- Carries the suction cups of a robot's gripper for carton blanks.
- Datum: centre of the tool axis; sizes in mm.
- Held from above by two uprights: M4 threads at x = ±58, y = -36, 0 and 36.
- Twelve cup stems M10, at x/y = -226/-138, -205/-66, -112/-66, 80/-66, 150/-15 and 240/-5, and the same six turned by 180°.
- Ejector: M5 at -176/-114 and -144/-114. Hose union: M5 at -55/-122.
- A slit foam guard, 38 across, goes round the edge on a 4 mm slit and is tied down at eight places.
- Load: 16.9 kg of blanks under the cups.
- The robot's elbow, 0.98 m away, has almost no torque to spare, so every 100 g counts.
- 400 a year.

Mass decides this one. A solid plate of 600 × 350 × 4 mm would weigh about 2.2 kg. I keep metal where something is fixed or the rim needs a brace and cut the rest into windows, which saves about 0.85 kg, or 8 N m at the elbow.

What stays is a 30 mm rim for the foam guard and its ties, two long ribs at y = ±66 that carry half of the cups, and short webs to the other fixings. Four more webs, at x/y = 90/-120, -90/120, 55/120 and 160/120, only brace the rim. The last is the ejector's web turned by 180°, so it is 52 mm wide; at 24 mm it would save another 18 g. The ribs are 52 mm wide between the uprights and narrow to 24 at the ends, as the bending does. Half the load, 83 N at about 0.11 m, gives some 33 MPa there.

It is 5052 sheet, laser cut in one pass. The 4 mm thickness fits the guard's slit. Outer corners have a 90 mm radius so that the guard bends round them, and window corners have 8 mm.

The model, in CadQuery:

```python
"""Gripper plate. x = y = 0 is the tool axis; z = 0 is the robot's tool flange, 130 above the plate's top."""

import cadquery as cq

CLEAR = {2.5: 2.9, 3: 3.4, 4: 4.5, 5: 5.5, 6: 6.6, 8: 9, 10: 11, 12: 13.5, 16: 17.5}  # ISO 273
ADAPTER_W = 124
ADAPTER_L = 130
CHEEK_T = 8
CHEEK_SCREWS_Y = (-36, 0, 36)
GRIPPER_L, GRIPPER_W, GRIPPER_T, GRIPPER_CORNER = 600, 350, 4, 90
GRIPPER_RIM, WINDOW_CORNER, RIB_Y, RIB_W, WEB_W = 30, 8, 66, (52, 24), 24  # a rib's width in the middle and at its ends
OUTER_WEBS = ((-226, WEB_W), (-160, 52), (-55, WEB_W), (90, WEB_W))  # from rib to rim: x and width
BUMPER_D, BUMPER_TIES = 38, (-180, -114, 10, 163)
CUP_ROW = ((-226, -138, 20), (-205, -RIB_Y, 25), (-112, -RIB_Y, -35), (80, -RIB_Y, 60), (150, -15, 15), (240, -5, 0))  # x, y and the turn of the hose fitting on the stem, which does not shape the plate
FORK_AT = (-55, -122, -42)
EJECTOR_AT = (-160, -114)
EJECTOR_PITCH = 32
PLATE_TOP = -ADAPTER_L
CUPS = [(half * x, half * y) for half in (1, -1) for x, y, turn in CUP_ROW]
EJECTOR_SCREWS = [(EJECTOR_AT[0] + side * EJECTOR_PITCH / 2, EJECTOR_AT[1]) for side in (-1, 1)]
CHEEK_X = (ADAPTER_W - CHEEK_T) / 2
CHEEK_SCREWS = [(side * CHEEK_X, y) for side in (-1, 1) for y in CHEEK_SCREWS_Y]
TIES = [(half * x, half * ((BUMPER_D + 1) / 2 - GRIPPER_W / 2)) for half in (1, -1) for x in BUMPER_TIES]


def plate_top(x=0, y=0):
    return cq.Workplane("XY", origin=(x, y, PLATE_TOP))


def gripper_windows():
    half, (root, tip) = GRIPPER_L / 2, RIB_W
    windows = (
        plate_top()
        .rect(GRIPPER_L - 2 * GRIPPER_RIM, GRIPPER_W - 2 * GRIPPER_RIM)
        .extrude(-GRIPPER_T)
        .edges("|Z")
        .fillet(GRIPPER_CORNER - GRIPPER_RIM)
    )
    rib = [(-half, -tip / 2), (-CHEEK_X, -root / 2), (CHEEK_X, -root / 2), (half, -tip / 2),
           (half, tip / 2), (CHEEK_X, root / 2), (-CHEEK_X, root / 2), (-half, tip / 2)]
    for side in (-1, 1):
        windows = windows.cut(plate_top(0, side * RIB_Y).polyline(rib).close().extrude(-GRIPPER_T))
        for x in (CHEEK_X, *(cup[0] for cup in CUP_ROW[-2:])):
            windows = windows.cut(plate_top(side * x, 0).rect(WEB_W, 2 * RIB_Y).extrude(-GRIPPER_T))
        for x, width in OUTER_WEBS:
            web = plate_top(side * x, -side * (RIB_Y + GRIPPER_W / 2) / 2).rect(width, GRIPPER_W / 2 - RIB_Y)
            windows = windows.cut(web.extrude(-GRIPPER_T))
    return (
        windows.faces(">Z")
        .wires()
        .toPending()
        .offset2D(-WINDOW_CORNER)
        .offset2D(WINDOW_CORNER)
        .extrude(-GRIPPER_T, combine=False)
    )


plate = (
    plate_top()
    .rect(GRIPPER_L, GRIPPER_W)
    .extrude(-GRIPPER_T)
    .edges("|Z")
    .fillet(GRIPPER_CORNER)
    .cut(gripper_windows())
)
for places, d in ((CHEEK_SCREWS, CLEAR[4]), (CUPS, CLEAR[10]), ([*EJECTOR_SCREWS, FORK_AT[:2]], CLEAR[5]), (TIES, 7)):
    plate = plate.cut(plate_top().pushPoints(places).circle(d / 2).extrude(-GRIPPER_T))

result = plate
```
